The debris basket of a pool robot trails behind the hull, and two floats inside its door, one by each side, hold its tail up. Each must lift at least 0.25 N at rest and more as the tail sinks, for years in chlorinated or salt water. Measured down from the basket's ceiling, the door has a socket 22 mm deep, 63.2 x 15.2 mm at its root and 0.4 mm larger each way at its mouth; the water line is at 32.7 mm and the basket's floor at 74.9 mm, and leaves must be able to slide out beneath. The yearly need is 40,000.

Lift that grows as the tail sinks calls for a float that stands through the water line, not one that is wholly under it. The block is therefore upright, 64.7 mm tall, with 32 mm of it in the water at rest: 64 x 16 x 32 mm is 33 cm³, or 0.32 N. Each further millimetre of sinkage adds 0.01 N.

Its foot ends 10 mm above the floor, so leaves pass under it. In plan it is 64 x 16 mm, 0.4 to 0.8 mm over the socket's size, and the squeeze holds it without glue.

Closed-cell polyethylene foam takes up hardly any water and stands chlorine. A plain block needs no mould: it is sawn from extruded plank.

CAD program (FreeCAD, mm):

```python
"""Tail float. Closed-cell foam across the waterline: the basket carries its own weight and steadies the boat in pitch.
The block stands with its foot at z = 0, z up; BASKET_TOP and FLOAT_FOOT are heights above the hull's keel"""

import FreeCAD as App
import Part
from FreeCAD import Vector

BASKET_TOP = 120.5
BASKET_WALL = 1.8
FLOAT_X = (217, 281)
FLOAT_Y = (58.5, 74.5)
FLOAT_FOOT = 54
BASKET_CEILING = BASKET_TOP - BASKET_WALL

length = FLOAT_X[1] - FLOAT_X[0]
width = FLOAT_Y[1] - FLOAT_Y[0]
foam = Part.makeBox(length, width, BASKET_CEILING - FLOAT_FOOT, Vector(-length / 2, -width / 2, 0))

result = foam
Part.show(result)
```
